A small pinion passes the torque from a fast plastic wheel to the next gear in a servo. It turns freely on a fixed, hardened 1.5 mm pin. Height zero is the plastic wheel's upper face.

- The acetal wheel, 1.0 mm thick, lies from −1.0 to 0 and must not slip round on this part.
- Drives a brass wheel of 50 teeth, module 0.3, 20°, profile shift −0.35, lying from 0.5 to 2.0, at 9.0 mm centre distance. Ratio 5:1.
- Free height on the pin: −1.05 to 2.5, between a fixed boss and another turning gear.
- 16 mN·m at stall, 3,125 rpm, greased.
- 200,000 needed each year.

Ten teeth give 5:1, with the profile shifted out by 0.35 modules to limit undercut. Tooth force is 16 / 1.5 = 11 N, and each tooth meets the load five times as often as the wheel's. So this is case-hardened steel, which also runs well on the hard pin.

A smooth press fit in acetal would creep loose. The teeth are therefore hobbed from end to end, and over the last 1.0 mm the blank is turned to 3.4 mm instead of 3.8. That leaves ten stubs which key the wheel, while the full teeth above form a shoulder for it.

The full teeth are 2.45 mm long, covering the brass wheel and stopping 0.05 mm short of the next gear. The 1.55 mm bore leaves 0.05 mm on the pin and 0.45 mm of steel under the tooth roots.

CAD program (CadQuery, mm):

```python
"""Gear A pinion. The full teeth stand on z = 0; their stubs below key the wheel."""

import cadquery as cq
from math import acos, asin, cos, pi, radians, sin, sqrt, tan

MODULE, PINION, SHIFT = 0.3, 10, 0.35  # gear A to gear B
PRESSURE_ANGLE = 20
TOOTH_DEPTH = 2.25
ROOT_FILLET = 0.38
THINNING = 0.01
GEAR_BORE = 1.55
FINE_CHAMFER = 0.15
A_FACE = 1.0
A_PINION_H = 2.45
A_SHANK_D = 3.4


def tip_radius(module, teeth, shift):
    return module * (teeth / 2 + 1 + shift)


def toothed(workplane, module, teeth, shift, thinning=THINNING):
    """An involute spur gear's outline, with a tooth on +X and a fillet at each root."""
    angle, fillet_r = radians(PRESSURE_ANGLE), ROOT_FILLET * module
    base, tip = module * teeth / 2 * cos(angle), tip_radius(module, teeth, shift)
    root = tip - TOOTH_DEPTH * module

    def half_angle(r):
        roll = acos(min(base / r, 1))
        return (pi / 2 + 2 * shift * tan(angle) - thinning / module) / teeth + tan(angle) - angle - tan(roll) + roll

    # The fillet meets the flank at its foot, on the radial line under the base circle, and the root circle at its toe
    foot = sqrt(root * (root + 2 * fillet_r))
    spread = asin(fillet_r / (root + fillet_r))
    corners = [(root, half_angle(foot) + spread), *((r, half_angle(r)) for r in (foot, base, (base + tip) / 2, tip))]

    def fillet_middle(toe, heel):
        toe, heel = cq.Vector(*toe), cq.Vector(*heel)
        centre = toe * ((root + fillet_r) / root)
        return centre + (toe + heel - centre * 2).normalized() * fillet_r

    outline, pitch = workplane, 2 * pi / teeth
    for k in range(teeth):
        rising, falling = [
            [(r * cos(k * pitch + side * turn), r * sin(k * pitch + side * turn)) for r, turn in corners]
            for side in (-1, 1)
        ]
        outline = outline.lineTo(*rising[0]) if k else outline.moveTo(*rising[0])
        outline = (
            outline.threePointArc(fillet_middle(*rising[:2]), rising[1])
            .lineTo(*rising[2])
            .threePointArc(rising[3], rising[4])
            .lineTo(*falling[4])
            .threePointArc(falling[3], falling[2])
            .lineTo(*falling[1])
            .threePointArc(fillet_middle(*falling[:2]), falling[0])
        )
    return outline.close()


bottom = cq.Workplane("XY", origin=(0, 0, -A_FACE))
gear = toothed(bottom, MODULE, PINION, SHIFT).extrude(A_FACE + A_PINION_H)

# The pinion's teeth, turned down to stubs
turning = bottom.circle(tip_radius(MODULE, PINION, SHIFT) + 1).circle(A_SHANK_D / 2).extrude(A_FACE)
gear = gear.cut(turning)

# A through bore with a lead-in at the lower mouth
result = (
    gear.faces("<Z")
    .workplane(origin=(0, 0, -A_FACE))
    .cskHole(GEAR_BORE, GEAR_BORE + 2 * FINE_CHAMFER, 90)
)
```
